- Purpose: to carry a motor driver board across the inside of a cart's frame.
- Datum: the shelf's centre, x along travel, y to the left.
- It lies on two side rails of slotted profile, 20 mm wide, with slot centres at y = ±90 and outer faces at y = ±100. M5 hammer nuts slide in the slots and take 5.8 mm of their length; corner connectors fill them up to x = −5.
- A post stands behind x = −26.
- The board, 48 x 116 mm, stands on four M3 standoffs at x = ±20, y = −58 and y = 50, screwed from below.
- A supply lead with its plug comes up near (−3, −66) through a grommet for a 16 mm hole in 2 mm sheet.
- Load: the board, well under 1 N, and hands pushing plugs in.
- 20 a year, dry indoor air.

With so little load, a flat plate will do: 2 mm 5052, the thickness that the grommet wants, laser-cut and deburred. It has no bends, so every hole comes straight from the cut.

The plate is 48 mm along travel, the same as the board, and ends 2 mm short of the post. Across, it is 198 mm, so it covers both rails and stays 1 mm inside their outer faces, where its edges can't catch.

One M5 screw at each end holds it. On the centre line the nut would lie only 2.1 mm from the corner connector, so both 5.5 mm holes move forward to x = 9, which leaves 11.1 mm between nut and connector.

Four 3.4 mm holes take the standoffs' screws. The 16 mm grommet hole lies at the board's right-hand end, 6 mm from the rail. Corners are rounded to 3 mm.

The model, in CadQuery:

```python
"""Driver shelf."""

import cadquery as cq

PROFILE = 20
FRAME_W = 200
POST_Y = (FRAME_W - PROFILE) / 2
M3_CLEAR = 3.4
M5_CLEAR = 5.5
THIN = 2
CORNER_R = 3
BOARD_L = 48
BOARD_ENDS = (-46, 70)
BOARD_X, BOARD_Y, BOARD_MARGIN = -79, -16, 4
BOARD_HOLES = [(s * (BOARD_L / 2 - BOARD_MARGIN), y) for s in (-1, 1) for y in (BOARD_ENDS[0] + BOARD_MARGIN, BOARD_ENDS[1] - BOARD_MARGIN)]
SHELF_SCREW_X = -70
SHELF_HOLE = (-3, -66)  # the way for the motors' supply lead
GROMMET_HOLE = 16
SIDES = (-1, 1)

shelf = (
    cq.Workplane("XY")
    .box(BOARD_L, FRAME_W - 2, THIN, centered=(True, True, False))
    .edges("|Z")
    .fillet(CORNER_R)
)
holes = (
    cq.Workplane("XY")
    .pushPoints([(SHELF_SCREW_X - BOARD_X, s * POST_Y) for s in SIDES])
    .circle(M5_CLEAR / 2)
    .extrude(THIN)
    .pushPoints([(x, y + BOARD_Y) for x, y in BOARD_HOLES])
    .circle(M3_CLEAR / 2)
    .extrude(THIN)
    .pushPoints([SHELF_HOLE])
    .circle(GROMMET_HOLE / 2)
    .extrude(THIN)
)
shelf = shelf.cut(holes)

result = shelf
```
